A welding carriage needs the plate that turns and carries all its units, 60 a year, amid spatter, under 18 N m of drive and 90 N of cable pull 433 mm up. Measured from the rotation axis (x toward the torch) and the underside, it meets below: a hub with a 63 pilot 1.3 high and M6 on radius 35, whose bearing spacer it holds down at 1.5; a 45 nut reaching 5.5; a 30 spindle reaching 8.5; an open-topped gear housing 132 across, which it closes, M6 on radius 72.5 (both at 45°); and a mast foot, M5 at x -114, y 40 and 56. Above come a 50 collar, M3 on radius 19.5 from -8°; a pinion housing at x -54, 30 across under a 33 x 3 collar; its motor plate, M4 at x -63 and -45, y ±23; a box, M4 at (-108, ±22) and (-72, ±42); and a bracket, M5 at x 103 and 129, y -26 and 52. Two handle posts, 25 x 12, stand at x 0, 130 over their outer faces, each with its foot 3.5 up and M4 at x ±7.5, 8.5 up.

Nearly every unit bolts to this plate, so their positions depend on one piece. It is milled from 6061 plate, 265.5 x 130 mm.

The middle settles the thickness. From below, a 47 mm pocket 7 mm deep clears the nut. Above it, 5 mm of metal is left to thread the collar's M3 screws, and a 1 mm recess seats the collar: 13 mm in all. The step round the pocket, 1.5 mm up, presses on the bearing spacer and shuts the outer rings in.

The 30 mm hole at x -54 sets the gear mesh, so it is cut in the same plate as the hub's 63 mm seat. A counterbore sinks the pinion housing's collar flush, for the motor plate to cover. Hub and housing screws are sunk 6 mm, so their heads lie level with the top. The posts sit in edge notches 12 mm deep, which keep them from turning; the screws hold them in and carry the lift. A notch cut right through opens the gear housing's lid: under each post's foot a gap 25 mm wide and 3.5 mm high lets spatter in to the gears. So each notch keeps a floor 1.5 mm thick, which closes the housing. The 2 mm between floor and foot leave room for the corner radius of a 4 mm cutter, which mills the notch from the plate's edge.

CAD program (build123d, mm):

```python
"""Platform. Its underside lies at z = 115, and the rotation axis is the z axis."""

import math
from build123d import *

PITCH = {2.5: 0.45, 3: 0.5, 4: 0.7, 5: 0.8, 6: 1, 8: 1.25}
CORE = {2.5: 2.05, 3: 2.5, 4: 3.3, 5: 4.2, 6: 5, 8: 6.8}
CLEAR = {3: 3.4, 4: 4.5, 5: 5.5, 6: 6.6, 8: 9}
SEAT = {3: 6, 4: 7.5, 5: 9.5, 6: 11, 8: 14}  # counterbores for ISO 4762 heads
LEAD_IN = 0.5
UP = (0, 0, 1)
DOWN = (0, 0, -1)
BACK = (0, 1, 0)
FRONT = (0, -1, 0)


def polar(radius, angle, *z):
    return (radius * math.cos(math.radians(angle)), radius * math.sin(math.radians(angle)), *z)


def circle_of(count, radius, first):
    return [polar(radius, first + k * 360 / count) for k in range(count)]


def at_y(y, spots):
    return [(x, y, z) for x, z in spots]


def at_z(z, spots):
    return [(x, y, z) for x, y in spots]


def grid(us, vs):
    return [(u, v) for u in us for v in vs]


MAIN_BEARING = (30, 55, 9)  # 16006: bore, outside, width
BEARING_LOW = 88.5
SPACER_T = 5
BEARING_HIGH = BEARING_LOW + MAIN_BEARING[2] + SPACER_T
NUT_AT = BEARING_HIGH + MAIN_BEARING[2]
NUT_T = 9
HUB_SEAT = NUT_AT + SPACER_T
MODULE = 1
GEAR_TEETH = 90
PINION_TEETH = 18
HUB_D = 63
HUB_SCREWS, DECK_SEAT = circle_of(4, 35, 45), 6
MOTOR_X = -MODULE * (GEAR_TEETH + PINION_TEETH) / 2
BARREL_D = 30
BARREL_COLLAR_D = 33
BARREL_COLLAR_T = 3
MOUNT_SCREWS = grid((MOTOR_X - 9, MOTOR_X + 9), (-23, 23))
EARS = circle_of(4, 72.5, 45)
DECK_LEFT, DECK_RIGHT, DECK_W, DECK_BOTTOM, DECK_TOP = -123, 142.5, 130, 115, 128
DECK_HOLE, DECK_NUT_ROOM, DECK_NUT_TOP = 31, 47, NUT_AT + NUT_T + 1.5
COLLAR_SCREWS = circle_of(4, 19.5, -8)
COLLAR_RECESS, COLLAR_AT = 54, DECK_TOP - 1
POST_W = 25
POST_T = 12
NOTCH_FLOOR = 1.5  # closes the gear housing under each post; a 4 mm cutter's radius may stay in the corners
POST_SCREWS = [(-7.5, 123.5), (7.5, 123.5)]
MAST_AT = (-114, 76)
MAST_SCREWS = [(MAST_AT[0], 40), (MAST_AT[0], 56)]
BOX_SCREWS = [(-108, -22), (-108, 22), (-72, -42), (-72, 42)]
PATTERN = 26  # between the bracket's screws, along x
BRACKET_X = 116
BRACKET_SCREWS_Y = (-26, 52)
BRACKET_SCREWS = grid((BRACKET_X - PATTERN / 2, BRACKET_X + PATTERN / 2), BRACKET_SCREWS_Y)
BELOW = (Align.CENTER, Align.CENTER, Align.MAX)


def facing(spots, out, frame=Location()):
    """A place at each spot, with its z pointing out of the face."""
    return [frame * Plane(origin=p, z_dir=out).location for p in spots]


def block(xs, ys, zs, mode=Mode.ADD):
    with Locations((min(xs), min(ys), min(zs))):
        Box(*(abs(b - a) for a, b in (xs, ys, zs)), align=Align.MIN, mode=mode)


def both(size):
    return -size / 2, size / 2


def drill(spots, out, d, depth):
    with Locations(*facing(spots, out)):
        Cylinder(d / 2, depth, align=BELOW, mode=Mode.SUBTRACT)


def sink(spots, out, d, mouth):
    with Locations(*facing(spots, out)):
        Cone(d / 2, mouth / 2, (mouth - d) / 2, align=BELOW, mode=Mode.SUBTRACT)


def ream(spots, out, d, depth, blind=False):
    """A fitting hole with its lead-in; a small blind one has the drill's room under the reamer."""
    drill(spots, out, d, depth)
    sink(spots, out, d, d + 2 * (LEAD_IN if d >= 6 else 0.3))
    if blind:
        drill(spots, out, d - 0.2, depth + 1)


def tap(spots, out, size, depth, blind=True):
    """A thread; a blind one is drilled two pitches deeper."""
    drill(spots, out, size, depth)
    if blind:
        drill(spots, out, CORE[size], depth + 2 * PITCH[size])


def counterbore(spots, out, size, seat, depth):
    drill(spots, out, CLEAR[size], depth)
    drill(spots, out, SEAT[size], seat)


thickness, axis = DECK_TOP - DECK_BOTTOM, [(0, 0, DECK_BOTTOM)]
with BuildPart() as part:
    block((DECK_LEFT, DECK_RIGHT), both(DECK_W), (DECK_BOTTOM, DECK_TOP))
    for side, out in ((-1, FRONT), (1, BACK)):
        block(both(POST_W), (side * DECK_W / 2, side * (DECK_W / 2 - POST_T)), (DECK_BOTTOM + NOTCH_FLOOR, DECK_TOP), Mode.SUBTRACT)
        tap(at_y(side * (DECK_W / 2 - POST_T), POST_SCREWS), out, 4, 10)
    ream(axis, DOWN, HUB_D, HUB_SEAT - DECK_BOTTOM)
    drill(axis, DOWN, DECK_NUT_ROOM, DECK_NUT_TOP - DECK_BOTTOM)
    drill([(0, 0, DECK_TOP)], UP, DECK_HOLE, thickness)
    drill([(0, 0, DECK_TOP)], UP, COLLAR_RECESS, DECK_TOP - COLLAR_AT)
    drill([(MOTOR_X, 0, DECK_TOP)], UP, BARREL_COLLAR_D + 0.4, BARREL_COLLAR_T)
    drill([(MOTOR_X, 0, DECK_TOP)], UP, BARREL_D, thickness)  # sets the mesh of the pinion
    counterbore(at_z(DECK_TOP, HUB_SCREWS + EARS), UP, 6, DECK_SEAT, thickness)
    tap(at_z(DECK_TOP, COLLAR_SCREWS), UP, 3, thickness, blind=False)
    tap(at_z(DECK_TOP, BRACKET_SCREWS + MAST_SCREWS), UP, 5, thickness, blind=False)
    tap(at_z(DECK_TOP, MOUNT_SCREWS), UP, 4, thickness, blind=False)
    drill(at_z(DECK_TOP, BOX_SCREWS), UP, CLEAR[4], thickness)

result = part.part
```
